- Holds up the front of a quadcopter's thin plastic canopy, and fixes a satellite receiver's housing on top of it.
- Datum: the upper face of the frame plate.
- Below: an M3 × 8 screw comes up through the 2 mm plate.
- Above: the canopy's inner face lies at 28.5 mm. The canopy is 1 mm thick, with a 3.4 mm hole.
- The receiver's housing stands on the canopy. Its M3 threaded insert, 4 mm long, starts 1 mm above the canopy.
- The canopy is clamped between mast and housing first, working from inside it, and then set on the frame.
- A compass sits just above, so nothing magnetic.
- Load: 8 N in a hard landing.
- 2,000 a year.

The load is slight, so assembly and the compass decide. Aluminium 6061-T6 is not magnetic, and a round post with a thread at each end is quickly turned.

The top carries an M3 stud 5.8 mm long. It passes 1 mm of canopy and 1 mm of housing floor, and engages the insert by nearly 3.8 mm without reaching its end. A 12 mm flange below the stud spreads the clamping force on the thin sheet.

The foot is also 12 mm across, to stand square on the plate. Its thread is 8 mm deep for the 6 mm of screw that enters. Between the flanges the post narrows to 8 mm to save weight.

Two flats, 10 mm apart, are milled on the foot. A spanner holds the mast there while it is screwed into the housing from inside the canopy.

CAD program (OpenSCAD, mm):

```openscad
// Mast. Screws into the receiver's housing through the canopy, and is screwed to the frame plate from below.

$fn = 96;
eps = 0.01;

LEAD_IN = 0.3;
PLATE_T = 2;
PLATE_GAP = 30;
DECK = PLATE_GAP / 2 + PLATE_T;
CANOPY_WALL = 1;
PUCK_Z = 46.5;
MAST_D = 8;
MAST_FLANGE = 12;
MAST_FLATS = 10;
MAST_STUD = 5.8;
MAST_SOCKET = 8;

// The half section of a blind tapped hole, from the drill's point to its mouth at z = 0.
function tapped(d, pitch, depth) =
    let (core = (d - pitch) / 2, drilled = depth + 3 * pitch)
    [
        [0, drilled + core / tan(59)],
        [core, drilled],
        [core, depth],
        [d / 2, depth],
        [d / 2, LEAD_IN],
        [d / 2 + LEAD_IN, 0]
    ];

MAST_H = PUCK_Z - CANOPY_WALL - DECK;
MAST_PROFILE = [
    [MAST_FLANGE / 2 - 0.3, 0],
    [MAST_FLANGE / 2, 0.3],
    [MAST_FLANGE / 2, 4],
    [MAST_D / 2, 8],
    [MAST_D / 2, MAST_H - 6],
    [MAST_FLANGE / 2, MAST_H - 2],
    [MAST_FLANGE / 2, MAST_H - 0.3],
    [MAST_FLANGE / 2 - 0.3, MAST_H],
    [1.5, MAST_H],
    [1.5, MAST_H + MAST_STUD - 0.4],
    [1.1, MAST_H + MAST_STUD],
    [0, MAST_H + MAST_STUD]
];

module mast() {
    difference() {
        rotate_extrude()
            polygon(concat(tapped(3, 0.5, MAST_SOCKET), MAST_PROFILE));

        // spanner flats
        for (side = [-1, 1])
            translate([-MAST_FLANGE / 2, side * MAST_FLATS - MAST_FLATS / 2, -eps])
                cube([MAST_FLANGE, MAST_FLATS, MAST_H / 2 + eps]);
    }
}

mast();
```
